Two feedback cables enter a rotary table's motor box from the rear and end in panel sockets. A bundle of lines leaves beside them through a conduit. One part is to hold the sockets and tie down part of the bundle.

Datum: tilt axis (y rearward, z up) and the drive housing's end face (x outward).
- Rear wall: 2 mm stainless 304, inner face at y = 60.
- Cable glands: x = 117 and 153, z = 52. The sockets stand in line with them and face forward. Each has an M16 thread, a 20 mm flange that seats at y = 10, and a 32 mm tail behind it.
- Conduit: x = 75, z = 45, with a locknut 36 mm across flats. Six lines pass it. The power cable and the earth lead go straight to the terminals, held by the gland's insert; two air tubes, an encoder cable and a switch cable are to be tied at y = −32, before they fan out.
- Room: roof at z = 77, hatch frame at x = 169.
- Load: plugs screwed on by hand, and the pull of the lines.
- 200 a year.

Sockets and tie point both hang from the rear wall, so one piece of 2 mm stainless 304 does both jobs. It is laser-cut, folded once and welded to the wall along 98 mm of its top plate.

- The folded-down panel has two 16.2 mm holes in line with the glands, so the cables run straight. It ends 2 mm short of the hatch frame.
- The top plate's underside lies at z = 67. The conduit's locknut reaches 45 + 20.8 = 65.8 mm, so it can turn below the plate.
- A tongue 12 mm wide runs forward over the conduit's mouth to y = −40. The two tubes and the encoder and switch cables are tied under it, which keeps their pull off the valves' fittings and the plug. The power cable and the earth lead aren't tied here: only the insert in the conduit's gland keeps their pull off the terminals.
- Two round notches, 5 mm across, narrow the tongue to 7 mm at y = −32. The tie sits in them and can't slide off the end.
- The edges are deburred, as the lines are tied against the tongue.

The model, in build123d:

```python
"""Socket bracket. x counts from 102 mm inboard of the housing's end face; y and z count from the tilt axis."""

from build123d import *

SHEET = 2
BEND_R = 2
WINDOW_R = 4
BOX_BACK = 62
GLAND_X = (219, 255)
FEEDBACK_Z = 52
BOX_CONDUIT = (177, 45)
SOCKET_Y, SOCKET_HOLE, PANEL_X, PANEL_Z = 10, 16.2, (204, 269), (38, 69)  # the feedback sockets' panel, in line with their glands
TONGUE_W, TONGUE_Y, TONGUE_TIE_Y, TIE_NOTCH = 12, (-40, 20), -32, 5  # four of the conduit's lines are tied under this tongue
DOWN = (Align.CENTER, Align.CENTER, Align.MAX)


def facing(at, normal, x_dir=None):
    """A place whose z points along normal."""
    return Plane(origin=at, z_dir=normal, x_dir=x_dir).location


def flipped(places):
    return [p * Rot(180, 0, 0) for p in places]


def drill(places, d, depth):
    """Holes that go in against each place's z."""
    with Locations(*places):
        Cylinder(d / 2, depth, align=DOWN, mode=Mode.SUBTRACT)


def outline(points, plane=Plane.XY, radius=0):
    """A polygon; a third number rounds that corner, and radius all of them."""
    spots = [tuple(p)[:2] for p in points]
    with BuildSketch(plane, mode=Mode.PRIVATE) as sketch:
        turning = sum(a[0] * b[1] - a[1] * b[0] for a, b in zip(spots, [*spots[1:], spots[0]]))
        Polygon(*(spots if turning > 0 else spots[::-1]), align=None)
        if radius:
            fillet(sketch.vertices(), radius)
        for u, v, corner in (p for p in points if len(p) > 2):
            fillet(sketch.vertices().sort_by_distance((u, v))[0], corner)
    return sketch.sketch


def bent(outside, inside, plane):
    """Section of a bent sheet between two square polylines."""
    with BuildSketch(plane, mode=Mode.PRIVATE) as sketch:
        add(outline(outside + inside[::-1]))
        for k in range(1, len(outside) - 1):
            hollow = sum(((Vector(outside[n]) - Vector(outside[k])).normalized() for n in (k - 1, k + 1)), Vector())
            pair = sorted((Vector(outside[k]), Vector(inside[k])), key=hollow.dot)
            for corner, radius in zip(pair, (BEND_R + SHEET, BEND_R)):
                fillet(sketch.vertices().sort_by_distance(corner)[0], radius)
    return sketch.sketch


BRACKET_BACK = BOX_BACK - SHEET
SOCKET_SEATS = [facing((x, SOCKET_Y, FEEDBACK_Z), (0, -1, 0), (1, 0, 0)) for x in GLAND_X]


def tongue_plan():
    """The socket bracket's wing over the conduit's mouth, seen from above; two notches keep the tie on its tongue."""
    (left, right), (tip, root) = (BOX_CONDUIT[0] + s * TONGUE_W / 2 for s in (-1, 1)), TONGUE_Y
    with BuildSketch(mode=Mode.PRIVATE) as plan:
        add(outline([(PANEL_X[0], BRACKET_BACK), (left, BRACKET_BACK), (left, tip, WINDOW_R), (right, tip, WINDOW_R), (right, root, WINDOW_R), (PANEL_X[0], root)]))
        with Locations((left, TONGUE_TIE_Y), (right, TONGUE_TIE_Y)):
            Circle(TIE_NOTCH / 2, mode=Mode.SUBTRACT)
    return plan.sketch


(left, right), (bottom, top), wing = PANEL_X, PANEL_Z, tongue_plan()

def angle(t):
    return [(BRACKET_BACK, top - t), (SOCKET_Y - SHEET + t, top - t), (SOCKET_Y - SHEET + t, bottom)]

with BuildPart() as bracket:
    extrude(bent(angle(0), angle(SHEET), Plane.YZ.offset(left)), right - left, dir=(1, 0, 0))
    extrude(Pos(0, 0, top - SHEET) * wing, SHEET, dir=(0, 0, 1))
    drill(flipped(SOCKET_SEATS), SOCKET_HOLE, SHEET)

result = bracket.part
```
